- Tyre for the small free-swivelling front wheels of a tall toy robot, used on dry indoor floors.
- It goes on a plastic rim 6.2 mm wide, 35 mm across in the middle and 34.7 mm at both faces. Someone fits it by hand, and it must stay on without slipping round.
- The wheel's axis runs 20 mm above the floor.
- The two front wheels share about 3.6 N on the level, and 8 N when the robot faces down a 5° slope; on an uneven floor one carries it all. They roll freely, with no drive or brake.
- The wheel swivels on the spot whenever the robot reverses, which scrubs the tread sideways.
- Needed: 40,000 a year.

Grip on the rim comes from stretch alone. I mould the bore 2.5 % under the rim, 34.1 mm in the middle, in natural rubber, which goes over by hand and pulls back. The bore is 0.3 mm smaller at its edges, following the rim's crown, so the tyre centres itself and resists being scrubbed off sideways.

The axis height sets the outside at 40 mm on the rim. I've drawn it at 40 mm as moulded, which leaves nearly 3 mm of rubber, plenty for 8 N. Stretched over the rim, the outside grows to about 40.8 mm, so the axis runs about 0.4 mm higher than asked. That only tilts the robot by a fraction of a degree, but it misses the 20 mm: the outside has to be moulded at 39.2 mm, which still leaves 2.5 mm of rubber. The width matches the rim's 6.2 mm, and the outer corners are rounded to 1.2 mm so they don't catch as the wheel swivels.

Each shoulder has 24 notches, 1.4 mm wide and 0.8 mm deep. They stop short of the middle and leave an unbroken band 1.8 mm wide, so the wheel rolls on a continuous surface and not from block to block.

The part in build123d (millimetres):

```python
"""Castor tyre."""

from build123d import *

THICK = 6.2
CASTOR_D, CASTOR_RIM_D, TREADS = 40, 35, 24
TYRE_STRETCH = 0.025  # a tyre is moulded this share under its rim
LOW, HIGH = (Align.CENTER, Align.CENTER, Align.MIN), (Align.CENTER, Align.CENTER, Align.MAX)


def tyre(outer, rim, width, shoulder):
    bore = rim * (1 - TYRE_STRETCH) / 2
    with BuildPart() as part:
        with BuildSketch(Plane.XZ) as section:
            Polygon((bore, 0), (bore - 0.15, -width / 2), (outer / 2, -width / 2), (outer / 2, width / 2), (bore - 0.15, width / 2), align=None)
            fillet(section.vertices().group_by(Axis.X)[-1], shoulder)
        revolve(axis=Axis.Z)
    return part.part


with BuildPart() as part:
    add(tyre(CASTOR_D, CASTOR_RIM_D, THICK, 1.2))
    with Locations((0, 0, 0.9)):
        with PolarLocations(CASTOR_D / 2, TREADS):
            Box(1.6, 1.4, THICK, align=LOW, mode=Mode.SUBTRACT)
    with Locations((0, 0, -0.9)):
        with PolarLocations(CASTOR_D / 2, TREADS):
            Box(1.6, 1.4, THICK, align=HIGH, mode=Mode.SUBTRACT)

result = part.part
```
